- Covers the battery and electronics of a spraying drone against rain, drift and sun; it comes off by hand for each battery change.
- Datum: the centre of the lower frame plate's top face; x right, y forward, z up.
- To be covered: a battery 150 x 195 mm centred at y = 14, with buckles up to z = 127.5, and an antenna 44 mm across at y = 143, up to z = 128.
- Four quarter-turn receptacles face sideways at x = ±118, y = ±92, z = 25. Their studs span 6.5 mm to the cover's outside, in grommets that need 8 mm holes.
- A lifting ring's plate bolts on top, near the centre, with two M3 screws 24 mm apart.
- An isolating key in the rear panel, at y = -182, must stay in reach.
- Four arms leave the corners at 40 degrees to x, in line with the rotor axes at x = ±500, y = ±500.
- Air load below 20 N.
- 200 a year.

At 200 a year a large thin shell suits vacuum forming: one raised tool, no injection mould. ASA stands up to sun. The wall is drawn at an even 2 mm, which is enough for an air load under 20 N. Forming thins the sheet, though: across the middle it stretches from 252 mm to about 490 mm, so a 2 mm sheet would end near 1 mm. The sheet must start at about 4 mm, and the wall of the first forming must be measured at the skirt and the ears.

Forming sets the shape. The sides lean in by 3 degrees to release from the tool, and the sections are full, rounded arches. The dome rises to z = 175 over the battery and falls towards the front, still above the antenna. Two cheeks run along its sides and end in four ears that cover the inner ends of the arms. Shallow flutes, up to 5 mm deep, stiffen the flanks.

The back is routed open at y = -196, so a hand reaches the key with the canopy on. The rim is trimmed at z = 16, below the receptacles.

Four 8 mm holes in the skirt, at x = ±124.5, take the studs' grommets. Two 4 mm holes on top take the lifting plate's screws with some play.

The model, in FreeCAD:

```python
"""Canopy. Here z = 0 is the ground; the brief's datum lies at z = 305 (FLOOR_Z)."""

import math
import FreeCAD as App
import Part
from FreeCAD import Vector

MOTOR_XY, ARM_Z, ARM_ANGLE = 500, 325, 40
COS, SIN = math.cos(math.radians(ARM_ANGLE)), math.sin(math.radians(ARM_ANGLE))
PLATE_GAP = 40
FLOOR_Z = ARM_Z - PLATE_GAP / 2
PLATE_HALF = 117
POST_STUD_Z = 25
SIDE_POSTS = [(x * 112, y * 92) for x in (1, -1) for y in (1, -1)]
CANOPY_T, CANOPY_FOOT, CANOPY_RIM, CANOPY_REAR, DRAFT = 2, 305, 321, -196, math.tan(math.radians(3))
DOME = [(-230, 78, 318, 2.4, 312, 0), (-215, 87, 344, 2.6, 330, 0), (-196, 92, 367, 2.7, 350, 0), (-160, 97, 403, 2.9, 376, 3), (-110, 103, 443, 3.2, 394, 5), (-55, 108, 466, 3.4, 408, 5),
        (0, 113, 477, 3.5, 417, 5), (50, 116, 480, 3.5, 423, 5), (100, 120, 474, 3.5, 424, 0), (145, 120, 455, 3.4, 415, 0), (180, 112, 424, 3.2, 395, 0), (203, 98, 387, 2.9, 365, 0),
        (216, 80, 348, 2.6, 335, 0), (222, 60, 314, 2.3, 310, 0)]
FLANK_FLUTE, ARCH_POINTS = 18, 32
CHEEK = [(0, 27, 27, 335, 3.5), (14, 30, 30, 356, 4.5), (30, 31, 31, 363, 4.5), (85, 35, 38, 380, 3.8), (150, 38, 48, 391, 3.4), (260, 38, 48, 400, 3.4), (350, 38, 48, 405, 3.5),
         (410, 36, 42, 392, 3.6), (470, 33, 34, 371, 4.2), (520, 31, 31, 361, 4.8), (534, 30, 30, 355, 4.5), (548, 27, 27, 335, 3.5)]
CHEEK_X0, CHEEK_BEND, CHEEK_ENDS, EAR_ENDS = 88, 110, (446, 376), (477, 406)  # the last two from the rear and front rotor axes
STEP_Y, STEP_Z, STEP_SLOPE = -100, 445, 32  # the low step across the dome's back
SKIRT_X, SKIRT_HOLE, CANOPY_HOLE = 124.5, 8, 4  # the skirt's outside at its studs
CROWN_AT, CROWN_TILT = (0, 2, 477.2), 6
CROWN_SCREW_Y = 12
CROWN_HOLES = [(0, CROWN_SCREW_Y), (0, -CROWN_SCREW_Y)]


def on_arm(s, sy, t=0):
    """A point in plan on a right arm: s in from the rotor axis, t towards the side of the body."""
    return (MOTOR_XY - s * COS + t * SIN, sy * (MOTOR_XY - s * SIN - t * COS))


def both_sides(points):
    return [*points, *[(-x, y) for x, y in points[::-1]]]


CROWN_PLACE = App.Placement(Vector(*CROWN_AT), App.Rotation(Vector(1, 0, 0), CROWN_TILT))
SKIRT_STUDS = [Vector(math.copysign(SKIRT_X, x), y, FLOOR_Z + POST_STUD_Z) for x, y in SIDE_POSTS]
CROWN_SCREWS = [CROWN_PLACE.multVec(Vector(x, y, 0)) for x, y in CROWN_HOLES]


def arch(y0, y1, top, n, foot, flute_z=0, flute=0):
    """An arch across X: y0 to y1 wide at its foot, n full (2 is an ellipse), its sides leaning in by the draft, and fluted."""
    y, half, high = (y0 + y1) / 2, (y1 - y0) / 2, top - foot
    lean = DRAFT * high
    turns = [k * math.pi / 400 for k in range(401)]
    rise = [abs(math.sin(t)) ** (2 / n) if 0 < k < 400 else 0 for k, t in enumerate(turns)]
    hollow = [flute * math.exp(-((foot + high * r - flute_z) / FLANK_FLUTE) ** 2) for r in rise]
    fine = [Vector(0, y + (half - lean * r - h) * math.copysign(abs(math.cos(t)) ** (2 / n), math.cos(t)), foot + high * r) for t, r, h in zip(turns, rise, hollow)]
    run = [0]
    for a, b in zip(fine, fine[1:]):
        run.append(run[-1] + (b - a).Length)
    points, i = [fine[0]], 0
    for k in range(1, ARCH_POINTS):
        s = run[-1] * k / ARCH_POINTS
        while run[i + 1] <= s:
            i += 1
        points.append(fine[i] + (fine[i + 1] - fine[i]) * ((s - run[i]) / (run[i + 1] - run[i])))
    return [*points, fine[-1]]


def even(rows, count):
    """Rows at even steps, on curves that pass through the given ones and never overshoot them."""
    steps = [math.hypot(b[0] - a[0], max(abs(v - u) for u, v in zip(a[1:], b[1:]))) for a, b in zip(rows, rows[1:])]
    rates = [[(v - u) / h for u, v in zip(a, b)] for a, b, h in zip(rows, rows[1:], steps)]
    slopes = [rates[0], *([2 * p * q / (p + q) if p * q > 0 else 0 for p, q in zip(a, b)] for a, b in zip(rates, rates[1:])), rates[-1]]
    out = []
    for i in range(count):
        s, k = i * sum(steps) / (count - 1), 0
        while k < len(steps) - 1 and s > steps[k]:
            s, k = s - steps[k], k + 1
        t, h = s / steps[k], steps[k]
        out.append([(1 + 2 * t) * (1 - t) ** 2 * a + t * (1 - t) ** 2 * h * p + t * t * (3 - 2 * t) * b + t * t * (t - 1) * h * q for a, b, p, q in zip(rows[k], rows[k + 1], slopes[k], slopes[k + 1])])
    return out


def vault(planes, arches, wall):
    """A smooth solid through arches that stand on their planes; with a wall, the room inside it."""
    # each plane is its origin and the level direction square to its arch
    grid = [[origin + Vector(-ahead.y * p.y, ahead.x * p.y, p.z) for p in points] for (origin, ahead), points in zip(planes, arches)]
    wires = []
    for i, ((origin, ahead), row) in enumerate(zip(planes, grid)):
        before, after, points = grid[max(i - 1, 0)], grid[min(i + 1, len(grid) - 1)], []
        for k, p in enumerate(row):
            inward = (after[k] - before[k]).cross(row[min(k + 1, len(row) - 1)] - row[max(k - 1, 0)]).normalize()
            if i in (0, len(grid) - 1):
                inward = inward - ahead * inward.dot(ahead)
            q = p + inward * wall
            points.append(q if 0 < k < len(row) - 1 else Vector(q.x, q.y, p.z - wall))
        curve = Part.BSplineCurve()
        curve.interpolate(Points=points, Parameters=[float(k) for k in range(len(points))])
        wires.append(Part.Wire([curve.toShape(), Part.makeLine(points[-1], points[0])]))
    return Part.makeLoft(wires, True, False, False, 8)


def cheek_spine():
    """The right cheek's line in plan, from the rear ear to the front one."""
    knee = (MOTOR_XY - CHEEK_X0) / COS
    half_turn = math.radians(90 - ARM_ANGLE) / 2
    back = CHEEK_BEND * math.tan(half_turn)
    bend_y = MOTOR_XY - knee * SIN - back
    ends = [Vector(*on_arm(s, sy)) for s, sy in zip(CHEEK_ENDS, (-1, 1))]
    outer = [Vector(*on_arm(knee - back, sy)) for sy in (-1, 1)]
    middle = [Vector(CHEEK_X0 + CHEEK_BEND * (1 - math.cos(half_turn)), sy * (bend_y + CHEEK_BEND * math.sin(half_turn)), 0) for sy in (-1, 1)]
    inner = [Vector(CHEEK_X0, sy * bend_y, 0) for sy in (-1, 1)]
    return [
        Part.makeLine(ends[0], outer[0]),
        Part.Arc(outer[0], middle[0], inner[0]).toShape(),
        Part.makeLine(inner[0], inner[1]),
        Part.Arc(inner[1], middle[1], outer[1]).toShape(),
        Part.makeLine(outer[1], ends[1]),
    ]


def along(edges, part):
    """The point and the direction at a part (0 to 1) of the length of a run of lines and arcs."""
    s, k = part * sum(e.Length for e in edges), 0
    while k < len(edges) - 1 and s > edges[k].Length:
        s, k = s - edges[k].Length, k + 1
    edge = edges[k]
    u = edge.FirstParameter + (edge.LastParameter - edge.FirstParameter) * min(s / edge.Length, 1)
    return edge.valueAt(u), edge.tangentAt(u)


def canopy_body(wall):
    """The dome and its two cheeks as one lump; with a wall, the room inside, which is the forming tool."""
    rows = even(DOME, 36)
    dome = vault([(Vector(0, y, 0), Vector(0, 1, 0)) for y, *_ in rows], [arch(-w, w, top, n, CANOPY_FOOT, *flute) for _, w, top, n, *flute in rows], wall)
    way, rows = cheek_spine(), even(CHEEK, 44)
    planes = [along(way, s / CHEEK[-1][0]) for s, *_ in rows]
    cheek = vault(planes, [arch(-outside, inside, top, n, CANOPY_FOOT - 1) for _, outside, inside, top, n in rows], wall)
    step_place = App.Placement(Vector(0, STEP_Y, STEP_Z), App.Rotation(Vector(1, 0, 0), STEP_SLOPE))
    corners = [step_place.multVec(Vector(-PLATE_HALF, y + wall * 0.4, z - wall)) for y, z in [(0, 0), (20, 20), (-80, 20), (-80, 0)]]
    step = Part.Face(Part.makePolygon([*corners, corners[0]])).extrude(Vector(2 * PLATE_HALF, 0, 0))
    return dome.cut(step).fuse([cheek, cheek.mirror(Vector(0, 0, 0), Vector(1, 0, 0))])


def canopy_trim():
    """The routed line in plan: across the back of the dome and across the four ears."""
    rear, front = EAR_ENDS
    inner = on_arm(rear, -1, -46)
    right = [(inner[0] - 33, CANOPY_REAR), inner, on_arm(rear, -1, 50), on_arm(front, 1, 50), on_arm(front, 1, -50)]
    points = [Vector(x, y, CANOPY_RIM) for x, y in both_sides(right)]
    block = Part.Face(Part.makePolygon([*points, points[0]])).extrude(Vector(0, 0, 200))
    corners = [e for e in block.Edges if abs(e.CenterOfMass.y - CANOPY_REAR) < 1 and abs(e.CenterOfMass.x) > 1]
    return block.makeFillet(20, corners)


canopy = canopy_body(0).cut(canopy_body(CANOPY_T)).common(canopy_trim())
holes = [Part.makeCylinder(SKIRT_HOLE / 2, 9, at + Vector(math.copysign(3, at.x), 0, 0), Vector(-at.x, 0, 0)) for at in SKIRT_STUDS]
holes += [Part.makeCylinder(CANOPY_HOLE / 2, 6, at, CROWN_PLACE.Rotation.multVec(Vector(0, 0, -1))) for at in CROWN_SCREWS]

result = canopy.cut(holes)
Part.show(result)
```
